Pushed down by a link, this sleeve strips the disposable tip from a pipette. It surrounds the whole lower end. Heights are from the end of the tip cone.

- Tip rim at 7 mm, 6.8 mm outside. Start 1 mm above it and move 5.5 mm.
- Inside it: a 5.5 mm shaft up to 77 mm, a cylinder growing from 7.4 to 11.2 mm by 89 mm, and a 14.4 mm ring from 107 mm up.
- Around its top: the handle's 19.8 mm bore, from 112 mm up.
- It must enter a 10 mm tube up to 57 mm.
- Link: 2 mm rod, 9.5 mm off the axis, its end at 122 mm. It has a 1.2 mm neck from 123.5 to 126 mm. A bay in the handle allows 15 degrees of twist and a radius of 11.3 mm.
- Off and on by hand, without tools.
- 30 N through the link.
- Ethanol, steam at 121 °C.
- 20,000 a year.

The tube wants a slim lower end and the ring needs a wide top, so the sleeve is two gentle tapers joined by a cone. That shape also lets a single tapered core leave upward, with 0.6 degrees of draft along the straight parts. Medical PP stands steam and ethanol and flexes enough for a click.

The lower end is 5.7 mm inside and 7.1 mm outside. It clears the shaft by 0.1 mm each side and meets the tip's rim over 10.8 mm², or 2.8 MPa at 30 N. At 57 mm up it is about 8.1 mm across.

At the top, a fork swings round the link's neck with 15 degrees of twist. Two pips narrow its 1.3 mm gap by 0.3 mm on each side, so the neck clicks past them and stays. The link's end stands on solid plastic under the fork, so the push does not load the cheeks. A slide in the mould frees the room under them.

The model, in FreeCAD:

```python
"""Ejector sleeve. Pushed up to the link's end and twisted, its fork clicks round the link's neck.

Drawn from its lower end, z = 0, which is 8 mm above the end of the tip cone."""

import FreeCAD as App
import Part
from FreeCAD import Vector
from math import radians, sin, tan

DRAFT = 0.6  # degrees, on the sleeve's two tapers, inside and out; the fork's walls are upright
SLOPE = tan(radians(DRAFT))
TIP_SEAT = 7
TIP_L = 50
CONE_Z = TIP_L - TIP_SEAT  # the cone's end, from which the pipette's heights count
LINK_X = 9.5
LINK_Z = CONE_Z + 122
LINK_HEAD = 1.5
LINK_NECK_L = 2.5
LINK_NECK_D = 1.2
SLEEVE_Z = CONE_Z + 8
SLEEVE_L = LINK_Z - SLEEVE_Z
SLEEVE_OUT, SLEEVE_IN = (7.1, 19.3), (5.7, 15.3)  # diameters at its two ends
SLEEVE_NECK, SLEEVE_SHOULDER, SLEEVE_BLEND = 64.5, 79.5, 18
FORK_R = 11.1
FORK_ARC = (-20, 8)
FORK_PLAY = 0.15
FORK_POST_Y = -0.8
PIP_R, PIP_Y, PIP = 0.6, 0.75, 0.3  # two pips in the fork click past the neck

ORIGIN, AXIS_Z = Vector(0, 0, 0), Vector(0, 0, 1)


def blend(before, corner, after, radius):
    """Start, middle and end of the arc that rounds a corner between two straight lines."""
    a = (before - corner).normalize()
    b = (after - corner).normalize()
    half_angle = a.getAngle(b) / 2
    reach = radius / tan(half_angle)
    middle = corner + (a + b).normalize() * (radius / sin(half_angle) - radius)
    return corner + a * reach, middle, corner + b * reach


def sleeve_form(small, large):
    """The sleeve's outside or inside: two tapers, blended into the cone between them."""
    bottom, end = Vector(small / 2, 0, 0), Vector(large / 2, 0, SLEEVE_L)
    neck = Vector(small / 2 + SLOPE * SLEEVE_NECK, 0, SLEEVE_NECK)
    shoulder = Vector(large / 2 - SLOPE * (SLEEVE_L - SLEEVE_SHOULDER), 0, SLEEVE_SHOULDER)
    neck_arc = blend(bottom, neck, shoulder, SLEEVE_BLEND)
    shoulder_arc = blend(neck, shoulder, end, SLEEVE_BLEND)
    half = Part.Wire([
        Part.makeLine(ORIGIN, bottom),
        Part.makeLine(bottom, neck_arc[0]),
        Part.Arc(*neck_arc).toShape(),
        Part.makeLine(neck_arc[2], shoulder_arc[0]),
        Part.Arc(*shoulder_arc).toShape(),
        Part.makeLine(shoulder_arc[2], end),
        Part.makeLine(end, Vector(0, 0, SLEEVE_L)),
        Part.makeLine(Vector(0, 0, SLEEVE_L), ORIGIN),
    ])
    return Part.Face(half).revolve(ORIGIN, AXIS_Z, 360)


def head_room():
    """Under the cheeks of the sleeve's fork, where the link's head swings in until it meets their posts."""
    return Part.makeBox(30, 3, LINK_HEAD + FORK_PLAY, Vector(SLEEVE_IN[1] / 2 - 0.5, FORK_POST_Y, SLEEVE_L))


bore, gap, top = SLEEVE_IN[1] / 2, LINK_NECK_D / 2 + 0.05, LINK_HEAD + LINK_NECK_L - FORK_PLAY
points = [
    (bore, -3), (LINK_X, -3), (FORK_R, -1.4), (FORK_R, top),
    (LINK_X + gap, top), (LINK_X + gap, 0), (LINK_X - gap, 0), (LINK_X - gap, top),
    (bore, top), (bore, -3),
]
profile = Part.Face(Part.makePolygon([Vector(x, 0, SLEEVE_L + z) for x, z in points]))
profile = profile.rotated(ORIGIN, AXIS_Z, FORK_ARC[0])
fork = profile.revolve(ORIGIN, AXIS_Z, FORK_ARC[1] - FORK_ARC[0])
pips = [
    Part.makeCylinder(PIP_R, top, Vector(LINK_X + side * (gap - PIP + PIP_R), PIP_Y, SLEEVE_L))
    for side in (-1, 1)
]
fork = fork.multiFuse(pips).removeSplitter().cut(head_room())

sleeve = sleeve_form(*SLEEVE_OUT).cut(sleeve_form(*SLEEVE_IN))
sleeve = sleeve.fuse(fork).removeSplitter()

result = sleeve
Part.show(result)
```
